A drone's thin plastic shells are screwed on from the side. Design the part that joins a shell's long wall to the frame plate.

- Datum: plate surface z = 0, shell centre x = 0, y outward.
- The wall is 1 mm thick and leans inward 7°. At z = 0 its outside is at y = 62 up to x = ±39, then turns in by 18.5°, with a 40 mm radius at the bend.
- Four M3 nylon screws, 6 long, come through it at x = ±26 and ±62, z = 6. They are opened often.
- The part is held to the frame at (±44, 52.5), where 5 mm posts with M3 threads stand 0.8 mm out of the plate.
- Cables rise from the plate between x = 5 and 31, up to y = 52.
- Load: about 3 N a screw in a hard landing.
- The same part serves left and right, on two shells: 400 a year, outdoors.

The forces are small, but the shape follows a leaning, bent wall. Printed ASA does that without tooling. It is printed solid and flat on its flange.

A strip 127 mm long lies against the inside of the wall: a flange 4 mm wide and 1.6 mm thick, with a web 6 mm high, 2.2 mm wide at its foot and 1.5 mm at its top, where the wall leans in. At each shell screw stands a post 8 mm wide and 10 mm high. Its 4 mm hole takes a threaded metal insert, because screws that are opened often would wear out plain plastic. The hole runs right through, which leaves room for the screw's tip.

Two ears, 3.2 mm thick, take the frame screws. Each has a 5.5 mm seat, 1.1 mm deep, that drops over the post's end and places the rail. A 45° cone closes the seat, so it prints without support.

The piece is symmetrical about x = 0 and fits every long wall. The ears stay clear of the cables.

The part in FreeCAD (millimetres):

```python
"""Shell rail. Lies inside a shell's long wall and takes its four screws; each of the two shells has two rails."""

import math
import FreeCAD as App
import Part
from FreeCAD import Vector

SIDES = (1, -1)
M3_CLEAR = 3.4
INSERT_D = 4
PLATE_T = 1.21
KNEE = 39
BAND_GAP = 0.3
PILOT_L, PILOT_HOLE = 2, 5.5  # a frame post ends PILOT_L above the plate's far face, so 0.79 out of the near one
SHELL_HALF, KNEE_R, FACET_ANGLE = 62, 40, 18.5
PLAN_REACH = 80  # the long wall's facets are drawn this far from the middle, short of the shell's corners
SIDE_DRAFT = 7
SHELL_WALL = 1
SHELL_SCREW_Z = 6
SIDE_SCREW_XS = (-62, -26, 26, 62)
RAIL_T = 1.6
RAIL_W = 4
RAIL_WEB = 2.2
RAIL_H = 6
POST_W = 8
POST_DEPTH = 5
POST_H = 10
SIDE_BOLT, EAR_D, EAR_T = (44, 52.5), 8.4, 3.2


def tan(degrees):
    return math.tan(math.radians(degrees))


def on_side(x, z):
    """The spot on a shell's long wall at x and z, and the direction out of the wall."""
    slope = tan(FACET_ANGLE) if abs(x) > KNEE else 0
    y = SHELL_HALF - tan(SIDE_DRAFT) * z - slope * (abs(x) - KNEE)
    return Vector(x, y, z), Vector(math.copysign(slope, x), 1, tan(SIDE_DRAFT))


def shell_outline(z, half, knee):
    """A shell's plan at z, from its middle to one long wall: a straight flank and two facets."""
    turn = math.radians(FACET_ANGLE)
    tangent = KNEE_R * math.tan(turn / 2)
    flank_x = knee - tangent
    mid_x = flank_x + KNEE_R * math.sin(turn / 2)
    mid_y = half - KNEE_R * (1 - math.cos(turn / 2))
    facet_x = knee + tangent * math.cos(turn)
    facet_y = half - tangent * math.sin(turn)
    end_y = half - tan(FACET_ANGLE) * (PLAN_REACH - knee)

    right = [Vector(PLAN_REACH, 0, z), Vector(PLAN_REACH, end_y, z), Vector(facet_x, facet_y, z),
             Vector(mid_x, mid_y, z), Vector(flank_x, half, z)]
    left = [Vector(-p.x, p.y, p.z) for p in right]
    return Part.Wire([
        Part.LineSegment(right[0], right[1]).toShape(),
        Part.LineSegment(right[1], right[2]).toShape(),
        Part.Arc(right[2], right[3], right[4]).toShape(),
        Part.LineSegment(right[4], left[4]).toShape(),
        Part.Arc(left[4], left[3], left[2]).toShape(),
        Part.LineSegment(left[2], left[1]).toShape(),
        Part.LineSegment(left[1], left[0]).toShape(),
        Part.LineSegment(left[0], right[0]).toShape(),
    ])


def drafted_outline(z, wall):
    side = wall / math.cos(math.radians(SIDE_DRAFT)) + tan(SIDE_DRAFT) * z
    knee = KNEE - wall * tan(FACET_ANGLE / 2)
    return shell_outline(z, SHELL_HALF - side, knee)


def skirt(start, end, wall):
    """The drafted part of a shell, as a solid."""
    return Part.makeLoft([drafted_outline(start, wall), drafted_outline(end, wall)], True, True)


def ear(x, y):
    """A screw ear with a round end, reaching into the rail."""
    r = EAR_D / 2
    a, b = Vector(x - r, y, 0), Vector(x + r, y, 0)
    c, d = Vector(x + r, y + 7, 0), Vector(x - r, y + 7, 0)
    outline = Part.Wire([
        Part.Arc(a, Vector(x, y - r, 0), b).toShape(),
        Part.LineSegment(b, c).toShape(),
        Part.LineSegment(c, d).toShape(),
        Part.LineSegment(d, a).toShape(),
    ])
    return Part.Face(outline).extrude(Vector(0, 0, EAR_T))


def ear_holes(bolts):
    """The screw holes of the ears, each with a seat that finds the end of a frame post."""
    depth = PILOT_L - PLATE_T + BAND_GAP
    holes = []
    for x, y in bolts:
        holes.append(Part.makeCylinder(M3_CLEAR / 2, EAR_T, Vector(x, y, 0)))
        holes.append(Part.makeCylinder(PILOT_HOLE / 2, depth, Vector(x, y, 0)))
        holes.append(Part.makeCone(PILOT_HOLE / 2, M3_CLEAR / 2, (PILOT_HOLE - M3_CLEAR) / 2, Vector(x, y, depth)))
    return holes[0].multiFuse(holes[1:]).removeSplitter()


spots = [on_side(x, SHELL_SCREW_Z) for x in SIDE_SCREW_XS]
bolts = [(s * SIDE_BOLT[0], SIDE_BOLT[1]) for s in SIDES]

solids = []
for width, height in ((RAIL_W, RAIL_T), (RAIL_WEB, RAIL_H)):
    length = 2 * SIDE_SCREW_XS[-1] + 3
    band = Part.makeBox(length, SHELL_HALF, height, Vector(-length / 2, SHELL_HALF / 2, 0))
    inside = Part.Face(drafted_outline(0, SHELL_WALL + width)).extrude(Vector(0, 0, height))
    solids.append(band.cut(inside))

for x, y in bolts:
    solids.append(ear(x, y))

for x, (spot, out) in zip(SIDE_SCREW_XS, spots):
    depth = 2 * (SHELL_WALL + POST_DEPTH)
    post = Part.makeBox(POST_W, depth, POST_H, Vector(-POST_W / 2, -depth / 2, 0))
    angle = -math.copysign(FACET_ANGLE, x) if abs(x) > KNEE else 0
    post.Placement = App.Placement(Vector(x, spot.y, 0), App.Rotation(Vector(0, 0, 1), angle))
    solids.append(post)

rail = solids[0].multiFuse(solids[1:]).removeSplitter()
rail = rail.common(skirt(0, POST_H + 1, SHELL_WALL))
for spot, out in spots:
    rail = rail.cut(Part.makeCylinder(INSERT_D / 2, 8, spot, out * -1))
rail = rail.cut(ear_holes(bolts))

result = rail.removeSplitter()
Part.show(result)
```
